End play in a worm shaft shows up at once as torch wobble, so the fitter must be able to take it out from below on the finished gearbox. Design the plug that pushes on the worm's lower bearing.

Datum: that bearing's lower face, depth counted downward. The bearing is 19 mm outside. Only its outer ring may be pressed, which reaches in to 10.8 mm diameter; the inner ring turns, and the shaft's end stands out 0.5 mm. The aluminium housing has an M20 × 1 thread, core 19.1 mm, from 1.5 to 13.2 mm depth. Below it a plain 21 mm bore leads out at 30.2 mm.

A blow on the torch thrusts on the plug with up to 1,350 N. It is set once with a flat driver and secured with threadlocker. 300 a year.

I turn the plug from free-cutting steel, with an M20 × 1 thread. The fine pitch suits the setting: 10 degrees of turn moves it 0.03 mm.

The nose is 18.5 mm in diameter and 3 mm long, so it passes the thread's core and reaches the bearing before the plug's own thread runs out of the housing's; 1.5 mm of travel remains for adjustment. A recess, 14 mm wide and 2 mm deep, keeps the nose off the inner ring and clears the shaft's end by 1.5 mm. After the chamfer a ring from 14 to 17.3 mm presses on the outer ring. Its 81 mm² take 1,350 N at 17 MPa.

Behind the nose just over 7 mm of thread engage, seven turns, which is ample in aluminium. The plug is 11 mm long in all. A slot 2.5 mm wide and 2 mm deep across its lower end takes a driver, 19 mm up the bore.

The part in build123d (millimetres):

```python
"""Bearing plug. It bears on the outer ring of the worm's foot bearing; z = 0 is that face."""

from build123d import *

EZ = Vector(0, 0, 1)
BELOW = (Align.CENTER, Align.CENTER, Align.MAX)
LEAD_IN = 0.5
ADJUSTER_D = 20
ADJUSTER_L = 11
ADJUSTER_NOSE = (18.5, 3)
ADJUSTER_RECESS = (14, 2)
ADJUSTER_SLOT = (2.5, 2)


def at(point, way=EZ, across=None):
    return Location(Plane(tuple(point), x_dir=across, z_dir=way))


def slab(x, y, z, mode=Mode.ADD):
    """A box between two values along each axis."""
    with Locations((sum(x) / 2, sum(y) / 2, sum(z) / 2)):
        Box(abs(x[1] - x[0]), abs(y[1] - y[0]), abs(z[1] - z[0]), mode=mode)


def holes(points, way, d, depth):
    with Locations(*[at(p, way) for p in points]):
        Cylinder(d / 2, depth, align=BELOW, mode=Mode.SUBTRACT)


def half_section(steps, bores=(), start=0, edge=LEAD_IN):
    """Half of a turned piece: steps and bores are (diameter, z at its end). Corners that stand out are chamfered if both their sides are longer than twice the chamfer; the thread's front corner, on a step of 0.75 mm, stays sharp."""
    def stairs(rows):
        return [(d / 2, z) for (d, end), begin in zip(rows, [start, *[r[1] for r in rows]]) for z in (begin, end)]
    corners = [Vector(p) for p in stairs(steps) + stairs(bores or [(0, steps[-1][1])])[::-1]]
    outline = []
    for before, here, after in zip(corners[-1:] + corners, corners, corners[1:] + corners[:1]):
        back, on = before - here, after - here
        if edge and here.X > 0 and on.cross(back).Z > 0 and min(back.length, on.length) > 2 * edge:
            outline += [here + back.normalized() * edge, here + on.normalized() * edge]
        else:
            outline.append(here)
    return section_of([(p.X, p.Y) for p in outline])


def section_of(points):
    """A half section through points (radius, z)."""
    with BuildSketch(Plane.XZ) as half:
        Polygon(*points, align=None)
    return half.sketch


with BuildPart() as plug:
    revolve(half_section([(ADJUSTER_D, -ADJUSTER_NOSE[1]), (ADJUSTER_NOSE[0], 0)], start=-ADJUSTER_L, edge=0.6), Axis.Z)
    holes([(0, 0, 0)], EZ, *ADJUSTER_RECESS)
    slab((-ADJUSTER_D, ADJUSTER_D), (-ADJUSTER_SLOT[0] / 2, ADJUSTER_SLOT[0] / 2), (-ADJUSTER_L, ADJUSTER_SLOT[1] - ADJUSTER_L), Mode.SUBTRACT)

result = plug.part
```
